Behind the piston of a clamp's air cylinder sits one part with three jobs: it locks the piston on its rod, it closes the cushion at the end of the stroke, and it is the target for an inductive switch. Distances run rearward from the piston's rear face.

- The rod stands out 16 mm, threaded M12 × 1.25.
- At the end of the stroke the end block's face touches the piston. Its bore is 27 mm wide and 33 mm deep.
- A rubber lip ring for a 22 mm sleeve sits in that bore. Its lip is 3 mm inside the face and 21.2 mm wide when free. It must not be cut, though it is entered at every stroke.
- The cushion should act over at least 20 mm.
- The switch's tip is 12 mm from the axis, at 24 mm, and needs a gap of about 1 mm.
- A tool can reach the part only from behind.
- Oily air at up to 6 bar; 2,000 a year.

The ring and the switch agree on the diameter: 22 mm fits the lip and leaves 1 mm to the switch's tip. The length is 30 mm, 3 mm short of the bore's floor. The last 5 mm tapers to 20 mm, so the tip enters the 21.2 mm lip freely and spreads it gently. The cushion then acts over about 24 mm, and the switch's axis still faces full diameter.

Spanner flats or cross holes would break the surface that the lip runs on. The drive is therefore inside: a 12 mm hexagon socket, 8 mm deep, in the rear end. A 12.5 mm pilot, 11 mm deep, goes in first and gives the broach's chips room.

The remaining 19 mm is tapped M12 × 1.25, of which the rod fills 16 mm. Tightened against the piston, the sleeve acts as a lock nut.

It must be steel for the switch. A free-cutting grade turns and broaches cleanly, and oil is enough protection inside the cylinder.

CAD program (CadQuery, mm):

```python
"""Rear sleeve. The lock nut of the piston, which is itself screwed tight against the front sleeve. A key turns it, so its lead-in stays whole."""

import math

import cadquery as cq

M12_FINE = (12, 1.25, 10.8)
BREAK = 0.3
SLEEVE_D = 22
SLEEVE_LEN = 30
SLEEVE_TAPER = 5
KEY_AF, KEY_DEPTH, KEY_PILOT_D, KEY_PILOT = 12, 8, 12.5, 11  # the rear sleeve's socket for a 12 hexagon key


def half_section(points):
    """The sketch of a turned piece, from (diameter, z) corners."""
    return cq.Workplane("XZ").polyline([(d / 2, z) for d, z in points]).close()


def sleeve(inside):
    """A cushion sleeve, which the end-of-stroke switch senses too. It bears on the piston at z = 0."""
    return (
        half_section([(0, 0), (SLEEVE_D, 0), (SLEEVE_D, SLEEVE_LEN - SLEEVE_TAPER), (SLEEVE_D - 2, SLEEVE_LEN), (0, SLEEVE_LEN)])
        .revolve(360, (0, 0), (0, 1))
        .faces(">Z").workplane(origin=(0, 0, SLEEVE_LEN))
        .cskHole(inside, inside + 2 * BREAK, 90)
    )


def socket(across_flats, top, depth):
    return (
        cq.Workplane("XY", origin=(0, 0, top))
        .polygon(6, across_flats / math.cos(math.pi / 6))
        .extrude(-depth)
    )


nut = (
    sleeve(M12_FINE[0])
    .faces(">Z").workplane(origin=(0, 0, SLEEVE_LEN))
    .cskHole(KEY_PILOT_D, KEY_PILOT_D + 2 * BREAK, 90, depth=KEY_PILOT)
    .cut(socket(KEY_AF, SLEEVE_LEN, KEY_DEPTH))
)

result = nut
```
